Design the soft cushion that lies under the palm on each grip of a hand crimping tool. The grip is firm thermoplastic rubber, 16.5 mm wide, with its back 26.5 mm from the handle rivet's axis.

Its recess is 1 mm deep and wraps over the back and down both sides, to 19 mm from that axis. Along the handle it runs from about 82 to 142 mm behind the rivet at the back, and from about 87 to 138 mm at its lower edge. The pad must fill it and never peel out.

The palm presses with 200 N in normal work and 500 N at worst, often wet with salt water. Two pads go on each tool: 40,000 a year.

A pad that must never peel is best moulded in place. It is a second shot of thermoplastic rubber, 55 Shore A, which bonds to the firmer grip. The recess's step protects its edge.

The pad fills the 1 mm recess and stands 0.3 mm proud, so the palm meets the soft rubber first. That makes it 1.3 mm thick throughout.

Wet hands need more than a smooth skin. Small round pips cover the pad in up to seven rows, 3.1 mm apart round the grip and 1.8 mm apart along it. Each is part of a ball of 0.65 mm radius and rises 0.35 mm. Being so low and round, the pips on the sides and back strip from the mould without slides. They stop short of the outline, so the edge stays whole. Inside the outline no row has a gap, since even one pip left out would put 3.6 mm between its neighbours and leave a bare spot under the palm.

The model, in FreeCAD:

```python
"""Palm pad. A raised, studded cushion of soft rubber, moulded into the firm grip where the hand bears."""

from math import copysign, cos, radians, sin, tan
import FreeCAD as App
import Part
from FreeCAD import Vector

THROUGH = 40  # past the side of any piece
GRIP_BACK, GRIP_BACK_R, GRIP_DRAFT = 26.5, 6.3, 3
GRIP_W = 16.5
PAD_OUTLINE = [(80.5, 28, 0), (86, 23, 6), (87.5, 19.5, 0.5), (138.5, 19, 2), (142.5, 28, 0)]
PAD_PROUD, PAD_SUNK = 0.3, 1
PIP_R, PIP_H, PIP_MIDDLE = 0.65, 0.35, 112
PIPS, PIP_PITCH, PIP_ROWS, PIP_ROW_PITCH = 33, 1.8, 7, 3.1
PIP_SPANS = [(3, 32), (1, 32), (1, 33), (0, 33), (1, 33), (1, 32), (3, 32)]  # of each row, inside the outline
# the pips are joined on one by one, set a hair along the row if they don't fuse
PIP_NUDGES = [0, -0.005, 0.005, -0.008, 0.008, -0.011, 0.011, -0.014, 0.014, -0.02, 0.02, -0.03, 0.03]


def rounded(corners):
    """The face inside an outline."""
    points = [Vector(x, y, 0) for x, y, r in corners]
    bends = []
    for i, (x, y, r) in enumerate(corners):
        point = points[i]
        if not r:
            bends.append([point])
            continue
        before = (points[i - 1] - point).normalize()
        after = (points[(i + 1) % len(points)] - point).normalize()
        half = before.getAngle(after) / 2
        inward = (before + after).normalize()
        bends.append([
            point + before * (r / tan(half)),
            point + inward * (r / sin(half) - r),
            point + after * (r / tan(half)),
        ])
    edges = []
    for i, bend in enumerate(bends):
        edges.append(Part.LineSegment(bends[i - 1][-1], bend[0]).toShape())
        if len(bend) == 3:
            edges.append(Part.Arc(*bend).toShape())
    return Part.Face(Part.Wire(edges))


def grip_section(grow=0):
    """Across the grip (y, z), drafted both ways from the parting line."""
    back, half = GRIP_BACK + grow, GRIP_W / 2 + grow
    lean = half * tan(radians(GRIP_DRAFT))
    section = rounded([(back, 0, 0), (back - lean, half, GRIP_BACK_R + grow), (lean, half, 0),
                       (0, 0, 0), (lean, -half, 0), (back - lean, -half, GRIP_BACK_R + grow)])
    # x and y of the outline turn to y and z
    section.Placement = App.Placement(Vector(PIP_MIDDLE - THROUGH, 0, 0), App.Rotation(Vector(1, 1, 1), 120))
    return section


def pad_skin():
    """The palm pad without its pips."""
    outer = grip_section(grow=PAD_PROUD).extrude(Vector(2 * THROUGH, 0, 0))
    inner = grip_section(grow=-PAD_SUNK).extrude(Vector(2 * THROUGH, 0, 0))
    outline = rounded(PAD_OUTLINE).translated(Vector(0, 0, -THROUGH)).extrude(Vector(0, 0, 2 * THROUGH))
    return outer.cut(inner).common(outline)


def back_point(along, grow=0):
    """The point (y, z) at a length along the back of the grip and its rounded corners, from the parting line."""
    back, half, r = GRIP_BACK + grow, GRIP_W / 2 + grow, GRIP_BACK_R + grow
    draft = radians(GRIP_DRAFT)
    flat = half / cos(draft) - r / tan((radians(90) + draft) / 2)
    length = abs(along)
    straight = min(length, flat)
    y, z = back - straight * sin(draft), straight * cos(draft)
    if length > flat:
        angle = draft + (length - flat) / r
        y += r * (cos(angle) - cos(draft))
        z += r * (sin(angle) - sin(draft))
    return y, copysign(z, along)


# from one side of the back to the other
rows = [
    back_point((k - PIP_ROWS // 2) * PIP_ROW_PITCH, grow=PAD_PROUD + PIP_H - PIP_R)
    for k in range(PIP_ROWS)
]
xs = [(k - PIPS // 2) * PIP_PITCH for k in range(PIPS)]  # from the middle pip
places = [
    (xs[k], y, z)
    for row, (y, z) in enumerate(rows)
    for k in range(*PIP_SPANS[row])
]

# each pip has its seam buried in the skin
pip = Part.makeSphere(PIP_R)
pip.Placement = App.Placement(
    Vector(0, 0, 0), App.Rotation(Vector(0, -1, 0), Vector(0, 0, -1), Vector(1, 0, 0), "ZXY")
)

# the pips are joined on with the middle one at x = 0
pad = pad_skin().translated(Vector(-PIP_MIDDLE, 0, 0))
volume = pad.Volume
for x, y, z in places:
    for nudge in PIP_NUDGES:
        studded = pad.fuse(pip.translated(Vector(x + nudge, y, z)))
        studded_volume = studded.Volume
        if 0.1 < studded_volume - volume < 0.5:  # the cap of a pip is about 0.2 mm3
            pad, volume = studded, studded_volume
            break

# the pad goes to its place on the grip
result = pad.translated(Vector(PIP_MIDDLE, 0, 0))
Part.show(result)
```
